- Job: ties the two lengthwise track beams of a small tracked carrier together near one end, and holds the guide tubes of that end's sprung bumper.
- Datum: the member's middle, at the beams' mid-height. The beams are 40 mm square, and their inner faces stand at x = ±210 mm.
- Two guide tubes, 30 mm outside, pass square through it at x = ±158 mm, at mid-height, and are welded in.
- At the rear end a belly plate lies on top, held by M6 bolts at x = ±190 mm on the centre line. There is no access from below or inside for a nut.
- At the front end a battery cradle, 180 mm wide, is welded on top.
- Load: a 20 kN knock on the bumper puts 10 kN along each guide tube; a second member takes half.
- Ground clearance under it must stay above 75 mm; the beams' mid-height is 110 mm up.
- Mud, rain and stones.
- 200 a year, the same piece for front and rear.

The beams are 40 mm square, so I use the same 40 x 40 x 4 mm tube, sawn to 420 mm. All faces then lie flush for welding, and the underside stays 90 mm over the ground.

The guide tubes need 30.1 mm holes right through, which take most of the front and rear walls. I check what is left there. With 5 kN at each tube, 52 mm from the beam, the moment is 260 N m. The tube's round corners narrow the upper and lower walls: what is left above and below the holes has a second moment of 32,100 mm⁴ about the upright axis, and reaches 19.4 mm from the middle. That gives 32,100 / 19.4 = 1,655 mm³, so it sees 157 MPa, two thirds of S235's yield. The welded tube adds to that.

Nobody can reach a nut inside, so each belly bolt gets a rivet nut in a 9 mm hole through the top wall only. At x = ±190 the hole's edge is 12 mm clear of the guide tube. Both ends use the same piece, and the front one's two nut holes stay empty. On top they would let in rain that can't run out again, so I have the front piece welded in upside down. The holes then vent and drain it, and the guide tubes still fit, as they pass at mid-height. One drilling jig sets all the holes.

The part in FreeCAD (millimetres):

```python
"""End cross member. The front one lies upside down: it takes no rivet nuts, and their holes vent and drain it."""

import FreeCAD as App
import Part
from FreeCAD import Vector

SIDES = (1, -1)  # left, right
BOX, BOX_WALL, BOX_R = 40, 4, 8  # square tube, EN 10219
BEAM_X = 230
BEAM_IN = BEAM_X - BOX / 2
WELD_PLAY = 0.1  # of a tube or bar in the hole that it is welded into
BELLY_SCREW_X = 190
RIVET_NUT_D = 9
ROD_X = 158
GUIDE_TUBE_D = 30


def rounded_bar(size, r):
    """A square bar along x, with its long edges rounded."""
    bar = Part.makeBox(2 * BEAM_IN, size, size, Vector(-BEAM_IN, -size / 2, -size / 2))
    return bar.makeFillet(r, [e for e in bar.Edges if e.BoundBox.XLength > BEAM_IN])


def drilled(blank, holes):
    """The blank with holes (mouth, direction, diameter, depth)."""
    return blank.cut([Part.makeCylinder(d / 2, depth, Vector(*mouth), Vector(*way)) for mouth, way, d, depth in holes])


def member_holes(nut_y):
    """For the guide tubes, and for the belly plate's rivet nuts."""
    return [hole for s in SIDES for hole in (((s * ROD_X, -BOX / 2, 0), (0, 1, 0), GUIDE_TUBE_D + WELD_PLAY, BOX), ((s * BELLY_SCREW_X, nut_y, BOX / 2), (0, 0, -1), RIVET_NUT_D, BOX_WALL + 1))]


nut_y = 0

member = rounded_bar(BOX, BOX_R).cut(rounded_bar(BOX - 2 * BOX_WALL, BOX_R - BOX_WALL))

result = drilled(member, member_holes(nut_y))
Part.show(result)
```
